Design the wing case of a toy mantis: a light, printed cover over its back that a child fits last. Datum: centre of the frame's deck; x sideways, y to the tail, z up.

It is fixed at two points, x ±23.2, y −29.9, z 6.5, to surfaces that face outward, 36° upward and 6° forward. The fasteners have 6 mm heads and 2.9 mm shanks, with barbs 3.9 mm across.

Under it lie the electronics case, up to z 8.5 (11.5 at the collar round its button) and 37 mm wide, and at the front the chest's ridge, at z 17.7 where y is −50, from where it rises forward at 39°. A power button ends at z 14.9, y 47.5, on the centreline. It is pressed through the cover, which must not touch it at rest. A charging plug goes in from behind at y 60, z 4. The cover gets gripped and dropped. 50,000 a year.

A cover that is printed flat and fitted by a child can be a sheet that takes its shape when it is bent over the robot. I use 0.35 mm PET film, die-cut. A cone is the natural form: it unrolls flat, and it widens toward the tail.

The arch's radius grows from about 20 mm at the front to 55 mm at the tail. The strain is at most 0.175/20 = 0.9%, so the film springs and doesn't crease. Beyond the arch both sides run on flat, and there they meet the two fixing surfaces. The holes are slots, 4.3 by 3.1 mm, so the arch can find its own place under the rivets' heads.

The ridge falls by 3° toward the tail and passes 0.8 mm over the button, so a light press reaches it. The cover is about 128 mm long and 71 mm wide, with a small lappet folded at each front corner. The tail stays open for the plug.

CAD program (CadQuery, mm):

```python
"""Shell. Its origin is the cone's apex, at x 0, y -125, z 24.9 from the centre of the deck.

APEX and SHELL_CORNER count their heights from the floor, 39 below the deck.
"""

from math import cos, degrees, radians, sin, sqrt, tan
import cadquery as cq

FILM = 0.35
HOLE = 3.1
BARB = 3.9
APEX, RIDGE_SLOPE, CONE, FAN = cq.Vector(0, -125, 63.9), -3, 15.4, 15
SHELL_FRONT, SHELL_FRONT_R = 72.3, 37
SHELL_TAIL = (42.3, 59, 142)  # half axes and middle of the tail's ellipse
SHELL_KINK, SHELL_HEEL, SHELL_WAIST = (33, 87.8), (37.8, 91), (44.3, 131)
SHELL_RIVET, SHELL_CORNER = (28, 95.6), cq.Vector(17.7, -53.5, 40.5)


def between(a, b, share):
    return a + (b - a) * share


def turn(axis, angle):
    return cq.Location(cq.Vector(0, 0, 0), cq.Vector(*axis), angle)


def cone_ruling(fan):
    """The shell's straight line at this angle in the flat: a plane at the apex, with Y along the line and Z outward."""
    axis = turn((1, 0, 0), RIDGE_SLOPE - CONE)
    return cq.Plane(axis * turn((0, 1, 0), fan / sin(radians(CONE))) * turn((1, 0, 0), CONE))


def shell_reach(fan):
    """From the apex to the shell's front edge and to its tail edge, along a line of the flat."""
    def crossing(across, along, middle, way):
        a, b = (sin(radians(fan)) / across) ** 2 + (cos(radians(fan)) / along) ** 2, cos(radians(fan)) * middle / along**2
        return (b + way * sqrt(b * b - a * ((middle / along) ** 2 - 1))) / a

    return crossing(SHELL_FRONT_R, SHELL_FRONT_R, SHELL_FRONT + SHELL_FRONT_R, -1), crossing(*SHELL_TAIL, 1)


SHELL_CREASE = cone_ruling(FAN)
SHELL_SIDE = cq.Plane(cq.Location(SHELL_CREASE) * turn((0, 0, 1), FAN))  # the flat side, in the flat's own coordinates


def shell_side():
    """The flat side with its lappet folded inward, drawn in the flat's own coordinates and then put in place."""
    ruling = cq.Vector(sin(radians(FAN)), cos(radians(FAN)), 0)
    notch, tail = (ruling * reach for reach in shell_reach(FAN))
    kink, heel, waist = (cq.Vector(*p, 0) for p in (SHELL_KINK, SHELL_HEEL, SHELL_WAIST))
    start = between(notch, kink, 0.05)
    corner = SHELL_SIDE.toLocalCoords(SHELL_CORNER - APEX)

    # The fold: its inside radius is one thickness, and both panels are set back to where it begins
    along = (kink - notch).normalized()
    inward = cq.Vector(-along.y, along.x, 0)
    lean = (corner - start).dot(along)
    rise = corner - start - along * lean
    height, onward = rise.Length, rise.normalized()
    angle = onward.getAngle(inward * -1)
    radius = FILM + FILM / 2
    setback = radius * tan(angle / 2)

    # Side panel
    first = notch + ruling * (setback / ruling.dot(inward))
    second = kink + inward * setback
    reach = (heel - waist).Length * 0.49
    bend = waist + (heel - waist).normalized() * reach
    unbend = waist + (tail - waist).normalized() * reach
    side = (
        cq.Workplane("XY")
        .moveTo(first.x, first.y)
        .lineTo(second.x, second.y)
        .lineTo(heel.x, heel.y)
        .lineTo(bend.x, bend.y)
        .tangentArcPoint((unbend.x, unbend.y), relative=False)
        .lineTo(tail.x, tail.y)
        .close()
        .extrude(FILM / 2, both=True)
        .edges(cq.selectors.NearestToPointSelector(heel.toTuple()))
        .fillet(1)
    )

    # A slot under the rivet's head lets the arch find its place
    slot = (
        cq.Workplane("XY")
        .box(HOLE, BARB + 0.4, 1)
        .edges("|Z")
        .fillet(1)
        .rotate((0, 0, 0), (0, 0, 1), -FAN)
        .translate((*SHELL_RIVET, 0))
    )

    # Lappet
    share = 1 - setback / height
    base = between(corner, start, share)
    width = (kink - start).Length * share
    lappet = (
        cq.Workplane(cq.Plane(base, along, along.cross(onward)))
        .polyline([(0, 0), (width, 0), (lean * share, height * share)])
        .close()
        .extrude(FILM / 2, both=True)
        .edges(cq.selectors.NearestToPointSelector(corner.toTuple()))
        .fillet(1)
    )
    fold = (
        cq.Workplane(cq.Plane(base + (inward - onward) * setback, along, inward))
        .rect(width, FILM, centered=(False, True))
        .revolve(degrees(angle), (0, radius, 0), (1, radius, 0))
    )

    flat = side.cut(slot).union(fold).union(lappet)
    return cq.Workplane(obj=flat.val().moved(cq.Location(SHELL_SIDE)))


def section(fan):
    front, tail = shell_reach(fan)
    corners = [(0, front, -FILM / 2), (0, tail, -FILM / 2), (0, tail, FILM / 2), (0, front, FILM / 2)]
    plane = cone_ruling(fan)
    return cq.Wire.makePolygon([plane.toWorldCoords(c) for c in corners], close=True)


fans = [FAN * sin(radians(step)) for step in range(-75, 76, 5)]
arch = cq.Workplane(obj=cq.Solid.makeLoft([section(fan / sin(radians(75))) for fan in fans]))
side = shell_side()

result = arch.union(side).union(side.mirror("YZ"))
```
